This shaft centres a drone's rotor in its bearings and holds it down against its own lift. The motor's magnets and the propeller both sit on the bell, so drive torque doesn't pass through the shaft.

Measure upward from the underside of the lower bearing. The inner rings, 12 mm bore, lie at 0 to 6 and 19.5 to 25.5 mm, with a loose spacer between them. The bell's hub stands on the upper ring, from 25.5 to 35.5, with a 12.2 mm bore. A 3 mm propeller plate lies on the hub and needs centring in its 16 mm hole. From below, an M5 x 12 screw with a 2 mm thick, 15 mm washer must clamp the rings together.

Lift reaches 147 N at 4,300 rpm. Spray mist gets in. 8,000 a year.

Spray mist calls for stainless, and 303 turns cleanly. All diameters are turned in one chucking, so they run true to each other, and the bearing length is then ground to 12 mm.

A 2 mm high head rests on the bell's hub. Lift pushes the hub against it, and the shaft passes the pull through the M5 screw to the bearings. Round the thread 93 mm² is left, so 147 N makes under 2 MPa. The head is 15.96 mm across and also centres the propeller plate.

The foot stops 0.8 mm above the lower ring's face. The washer therefore bears on the ring, not on the shaft, and clamps rings, spacer and hub in one stack. The thread is 11 mm deep, and the screw uses about 9.

In the hub the shaft is 12.16 mm, which leaves a thin, even gap for the bond. That step begins 0.2 mm above the upper ring, so it can't hold the ring off the hub.

The part in CadQuery (millimetres):

```python
"""Rotor shaft, head up. The underside of the lower bearing is at z = 22.5."""

import cadquery as cq

CARRIER_Z = 21
SHAFT_D = 12
BEARING_W = 6
WAVE_WASHER_H = 1.5
BEARING_ZS = (CARRIER_Z + WAVE_WASHER_H, 42)
SHAFT_SEAT_D = 12.16
SHAFT_HEAD_D, SHAFT_HEAD_H, SHAFT_DRAW = 16, 2, 0.8  # the shaft ends short, so that its screw clamps the inner rings
SHAFT_END_Z = BEARING_ZS[0] + SHAFT_DRAW
BELL_TOP = 58


def turned(points):
    """Revolves (r, z) points about Z."""
    return cq.Workplane("XZ").polyline(points).close().revolve(360, (0, 0, 0), (0, 1, 0))


def bore(d, length):
    return cq.Workplane("XY", origin=(0, 0, SHAFT_END_Z)).circle(d / 2).extrude(length)


SHAFT_TAP, SHAFT_STEP_Z = 11, BEARING_ZS[1] + BEARING_W + 0.2

r, step = SHAFT_D / 2, SHAFT_STEP_Z
shaft = (
    turned([(0, SHAFT_END_Z), (r - 0.5, SHAFT_END_Z), (r, SHAFT_END_Z + 0.5), (r, step), (SHAFT_SEAT_D / 2, step), (SHAFT_SEAT_D / 2, BELL_TOP),
            (SHAFT_HEAD_D / 2 - 0.02, BELL_TOP), (SHAFT_HEAD_D / 2 - 0.02, BELL_TOP + SHAFT_HEAD_H), (0, BELL_TOP + SHAFT_HEAD_H)])
    .cut(bore(5, SHAFT_TAP))
    .cut(bore(4.2, SHAFT_TAP + 2.5))
)

result = shaft
```
